Two hydraulic cylinders raise a vehicle wheelchair lift. Design the tube in which the piston runs. Lengths are from its lower end face.

- Pressure 103 bar on the lower side; the rod side breathes through an M5 vent.
- Piston: 37.9 mm diameter, 24 mm long, stroke 399 mm, with an O-ring 6 to 10 mm from its lower end. It is fitted from the top with the ring on.
- Lower end: a steel end piece is welded on; its 37.8 mm spigot enters 6 mm.
- Upper end: a screwed gland, M42 × 1.5, reaches 24 mm in. Its thread ends 11 mm deep, a 39.9 mm pilot follows to 17 mm, then a 36 mm tail.
- At full stroke the piston stops against the gland, with up to 11.7 kN.
- The cylinder swings inside a channel 50 mm wide.
- Rain and road salt outside.

The lift needs two, so 4,000 a year.

The length is a sum: spigot 6 + stroke 399 + piston 24 + gland 24 = 453 mm. The channel allows a 46 mm outside diameter with 2 mm to spare each side. With a 38 mm bore the wall is 4 mm, and 103 bar stresses it to about 10.3 × 19 / 4 = 49 MPa.

I saw it from S355 tube, which welds well to the end piece, turn the mouth, hone the bore for the O-ring and powder coat the outside.

The ring must not be dragged over a thread or a hole's edge. So the mouth is opened to 40 mm for 25 mm, and a 15° cone leads the ring into the bore. The M5 vent lies 21 mm from the mouth, beside the gland's tail, where the ring never runs under pressure.

A relief from 11 to 14 mm down ends the thread. It leaves 1.9 mm of wall, which carries the piston's 11.7 kN stop at about 45 MPa.

CAD program (CadQuery, mm):

```python
"""Barrel."""

import math
import cadquery as cq

BORE = 38
BARREL_D = 46
BARREL_X = (39, 492)
GLAND_THREAD = 42
VENT_X = 471
MOUTH_D, MOUTH_DEPTH, LEAD_IN = 40, 25, 15  # thread and vent lie clear of the piston's ring, which a cone leads into the bore

BARREL_R = BARREL_D / 2
BARREL_L = BARREL_X[1] - BARREL_X[0]
GLAND_DEPTH = 14
CONE_L = (MOUTH_D - BORE) / 2 / math.tan(math.radians(LEAD_IN))
RELIEF_D, RELIEF_L = GLAND_THREAD + 0.2, 3  # thread relief

# half section through (radius, z)
profile = [
    (BORE / 2, 0),
    (BARREL_R, 0),
    (BARREL_R, BARREL_L),
    (GLAND_THREAD / 2, BARREL_L),
    (GLAND_THREAD / 2, BARREL_L - GLAND_DEPTH + RELIEF_L),
    (RELIEF_D / 2, BARREL_L - GLAND_DEPTH + RELIEF_L),
    (RELIEF_D / 2, BARREL_L - GLAND_DEPTH),
    (MOUTH_D / 2, BARREL_L - GLAND_DEPTH),
    (MOUTH_D / 2, BARREL_L - MOUTH_DEPTH),
    (BORE / 2, BARREL_L - MOUTH_DEPTH - CONE_L),
]
barrel = cq.Workplane("XZ").polyline(profile).close().revolve(360, (0, 0), (0, 1))

# M5 vent
vent = (
    cq.Workplane("YZ", origin=(-BARREL_R, 0, VENT_X - BARREL_X[0]))
    .circle(5 / 2)
    .extrude(6, both=True)
)

result = barrel.cut(vent)
```
